- Hides the working slot and screw heads on the outside of a toy robot's left thigh, and gives the thigh its armour look.
- Datum: the leg's flat outer face, with the centre of the front pivot hole as origin; (rearward, up) in mm.
- Two pegs stand on that face at (8.9, −8.3) and (24.9, −4.8). They are 3 mm long and made for 2.4 mm holes, with ribs that crush.
- An 8 mm screw head turns at the origin. A second slides between (17.1, 0.2) and (30, 4.1). Both stand 2 mm off the face.
- The knee sticks out below, up to 16.5 mm under the origin, around 14 mm rearward. In front of it the shin stands 2.8 mm off the face, up to 18.6 mm under the origin.
- A child must be able to take the cover off to reach the screws.
- 100,000 a year, unpainted.

Two screw heads move under this piece, so it is a hollow lid that touches the leg only at its rim and two bosses. Grey ABS, moulded with a 1.2 mm wall, gives colour and detail in one shot.

The main face stands 5 mm off the leg, which leaves 3.8 mm inside, 1.8 mm above the heads. A raised panel at 6.6 mm, three latches, a hatch and fine lines make the armour. Solid latches would be 3.1 mm thick where the wall is 1.2 mm, and would sink on the face that shows, so each is cored from behind to a 1.2 mm wall. These hollows run into the one under the panel, because a web between them would be only 0.2 mm thick at the rear latch. Two bosses with 2.4 mm holes press over the pegs. They stand below the path of the sliding head, so they never meet it.

The lower edge stops above the knee. A notch there, 7 mm wide and 1.2 mm deep, takes a screwdriver tip, because a press fit with a smooth rim would give nothing to prise against.

The part in build123d (millimetres):

```python
"""Left thigh cover."""

import functools
import math
from build123d import *

SIDE = Plane.YZ
PLAN = Plane.XY
WALL = 1.2
DRAFT = 1.0
PIN_DRAFT = 0.6  # bosses, ribs and bores
LEAD_IN = 0.3
LINE_W, LINE_DEEP = 0.6, 0.35  # panel lines
PEG_D = 2.4
PEG_L = 3
SOCKET_D = 4.6
COVER_PEGS = [(7, 52.5), (23, 56)]
COVER_T, COVER_PANEL_T, COVER_EDGE = 5, 6.6, 1
COVER_NOTCH, COVER_NOTCH_DEEP = (20.5, 27.5, 44, 52), 1.2  # in the lower rim, to prise the cover off
COVER = [(-7.3, 66), (-9, 58.5), (-7.8, 57), (-7.8, 46), (-8.8, 45.3), (-8.8, 42.5), (7, 46), (18, 45.5), (29, 49.5), (36, 54), (37.5, 71.8), (14, 72, 60)]
COVER_PANEL = [(2, 47.5), (28, 52.5), (34, 57.5), (34.5, 67.5), (17, 66), (2.5, 62.5)]
COVER_SCOOP = [(-11, 58.5), (-7.5, 58), (-3, 55), (-3, 49), (-7.5, 45.8), (-11, 45.6)]
COVER_LATCHES = [(1.5, 57.5, 5), (1.5, 50.5, 5), (33.8, 62, 4.6)]  # y, z, height
COVER_LATCH_ROOMS = [(0.9, 3.7, 56.2, 58.8), (0.9, 3.5, 49.2, 51.8), (32.8, 35, 60.9, 63.1)]  # under the latches; they run into the panel's room
COVER_HATCH = [(11.5, 53.5), (17.5, 55), (18, 60), (11.5, 58.7)]
COVER_LINES = [[(16.5, 64.5), (21, 60.5), (27, 61), (27.5, 65.5)], [(22, 53), (22.3, 54.5), (27.5, 58), (29.5, 55.8)]]


def lean(high, angle=DRAFT):
    return high * math.tan(math.radians(angle))


def polar(radius, angle, about=(0, 0)):
    return about[0] + radius * math.cos(math.radians(angle)), about[1] + radius * math.sin(math.radians(angle))


def bearing(a, b):
    return math.degrees(math.atan2(b[1] - a[1], b[0] - a[0]))


def box(u0, u1, v0, v1, r=0):
    return [(u0, v0, r), (u1, v0, r), (u1, v1, r), (u0, v1, r)]


def strip(a, b, width, ends=0.0):
    """The outline of a bar from a to b; ends: how far it runs on past them, rounded."""
    way = bearing(a, b)
    a, b = polar(-ends, way, a), polar(ends, way, b)
    return [(*polar(width / 2, way + turn, p), 0.96 * ends) for p, turn in ((a, -90), (b, -90), (b, 90), (a, 90))]


def inset(outline, by):
    """The outline moved inward, by one distance or by one for each edge. A chamfer that is used up drops out."""
    count = len(outline)
    by = by if isinstance(by, list) else [by] * count
    spots = [Vector(p[0], p[1]) for p in outline]
    way = math.copysign(1, sum(spots[k - 1].cross(spots[k]).Z for k in range(count)))
    edges = []
    for k, (spot, back) in enumerate(zip(spots, by)):
        along = (spots[(k + 1) % count] - spot).normalized()
        edges.append((spot + Vector(-along.Y, along.X) * (way * back), along, back, (*outline[k], 0)[2]))
    while True:
        moved = []
        for (p, a, before, _), (q, b, after, radius) in zip(edges[-1:] + edges, edges):
            turn = a.cross(b).Z
            spot = p + a * ((q - p).cross(b).Z / turn)
            moved.append((spot.X, spot.Y, radius and max(radius - math.copysign(1, turn * way) * (before + after) / 2, 0.2)))
        lengths = [(Vector(q[:2]) - Vector(p[:2])).dot(edge[1]) for p, q, edge in zip(moved, moved[1:] + moved, edges)]
        if min(lengths) > 0.01:
            return moved
        del edges[lengths.index(min(lengths))]


def sketch(outline, plane=SIDE):
    """A face on the plane, from straight edges and corner arcs."""
    spots, runs = [Vector(p[0], p[1]) for p in outline], []
    for k, spot in enumerate(spots):
        a, b = (spots[k - 1] - spot).normalized(), (spots[(k + 1) % len(spots)] - spot).normalized()
        radius, half = outline[k][2] if len(outline[k]) > 2 else 0, math.radians(a.get_angle(b)) / 2
        reach = radius / math.tan(half)
        runs.append([spot + a * reach, spot + (a + b).normalized() * (radius / math.sin(half) - radius), spot + b * reach] if radius else [spot])
    with BuildSketch(plane) as face:
        with BuildLine():
            arcs = [ThreePointArc(*run, mode=Mode.PRIVATE) for run in runs if len(run) > 1]
            add(arcs + [Line(run[-1], after[0], mode=Mode.PRIVATE) for run, after in zip(runs, runs[1:] + runs[:1])])
        make_face()
    return face.sketch


def pad(outline, top, edge=0.0, wall=0.0, base=0.0, plane=SIDE, draft=DRAFT, mode=Mode.ADD):
    """A drafted pad from base to top with a chamfered edge; with wall, the room inside it."""
    way, high, edge = math.copysign(1, top - base), abs(top - base) - wall, edge and max(edge - 0.6 * wall, 0)
    levels = [(0, 0), (high - edge, lean(high - edge, draft))] + [(high, lean(high, draft) + edge)] * bool(edge)
    loft([sketch(inset(inset(outline, wall), back), plane.offset(base + way * rise)) for rise, back in levels], ruled=True, mode=mode)


def prism(outline, base, top, plane=SIDE, mode=Mode.ADD):
    extrude(sketch(outline, plane.offset(base)), top - base, dir=plane.z_dir, mode=mode)


def turned(profile, at=(0, 0), plane=SIDE, mode=Mode.ADD):
    """A profile of (radius, height), turned about the plane's normal through at."""
    origin = plane.from_local_coords(tuple(at))
    return revolve(sketch(profile, Plane(origin, plane.x_dir, -plane.y_dir)), Axis(origin, plane.z_dir), mode=mode)


def pattern(profile, places, plane=SIDE, mode=Mode.ADD):
    """One turned feature at each of the places."""
    add([turned(profile, at, plane, Mode.PRIVATE) for at in places], mode=mode)


def posts(places, d, root, tip, plane=SIDE, draft=PIN_DRAFT, mode=Mode.ADD):
    """Bosses, or the holes of core pins: d across at the tip, and wider toward the root."""
    high = abs(tip - root)
    with Locations(*[plane.location * Location((*at, root), (0 if tip > root else 180, 0, 0)) for at in places]):
        Cone(d / 2 + lean(high, draft), d / 2, high, align=(Align.CENTER, Align.CENTER, Align.MIN), mode=mode)


def sockets(places, d=PEG_D, mouth=0.0, floor=PEG_L + 0.4, plane=SIDE):
    """Blind holes with a lead-in: parallel over the length of a peg, and tapered beyond it."""
    way = math.copysign(1, floor - mouth)
    deep = abs(floor - mouth)
    taper = [(d / 2, mouth + way * PEG_L)] * (deep > PEG_L + 0.5)
    end = d / 2 - lean(deep - PEG_L, PIN_DRAFT) * bool(taper)
    pattern([(0, mouth), (d / 2 + LEAD_IN / 2, mouth), (d / 2, mouth + way * LEAD_IN), *taper, (end, floor), (0, floor)], places, plane, Mode.SUBTRACT)


def panel_line(path, face, plane=SIDE):
    """A shallow line along a path on a flat face."""
    with BuildSketch(plane.offset(face - LINE_DEEP)) as line:
        for a, b in zip(path, path[1:]):
            add(sketch(strip(a, b, LINE_W, LINE_W / 2), PLAN))
    extrude(line.sketch, 2 * LINE_DEEP, dir=plane.z_dir, mode=Mode.SUBTRACT)


@functools.cache
def cover_body(wall=0.0):
    with BuildPart() as body:
        pad(COVER, COVER_T, COVER_EDGE, wall)
        pad(COVER_PANEL, COVER_PANEL_T, 1.5, wall, base=2)
        pad(COVER_SCOOP, COVER_T - 2.2, 0.9, -wall, base=COVER_T + 1, mode=Mode.SUBTRACT)
    return body.part


@functools.cache
def make_thigh_cover_left():
    """x = 0 lies on the leg's outer face; y runs rearward and z up, with the centre of the front pivot hole at y = -1.85, z = 60.79."""
    with BuildPart() as cover:
        add(cover_body())
        for y, z, high in COVER_LATCHES:
            pad(box(y - 1.8, y + 2.4, z - high / 2, z + high / 2), COVER_PANEL_T + 0.3, 0.5, base=COVER_T - 0.8)
        add(cover_body(WALL), mode=Mode.SUBTRACT)
        for room in COVER_LATCH_ROOMS:  # cores the latches, so that they don't sink
            pad(box(*room), COVER_PANEL_T + 0.3 - WALL, 0.5, base=COVER_T - 2 * WALL, mode=Mode.SUBTRACT)
        pad(box(*COVER_NOTCH), COVER_NOTCH_DEEP, mode=Mode.SUBTRACT)
        prism(COVER_HATCH, COVER_PANEL_T - 0.25, COVER_PANEL_T + 1, mode=Mode.SUBTRACT)
        for path in COVER_LINES:
            panel_line(path, COVER_PANEL_T)
        posts(COVER_PEGS, SOCKET_D, COVER_PANEL_T - WALL / 2 - 0.2, 0)
        sockets(COVER_PEGS, floor=COVER_PANEL_T - WALL - 0.2)
    return cover.part


result = make_thigh_cover_left()
```
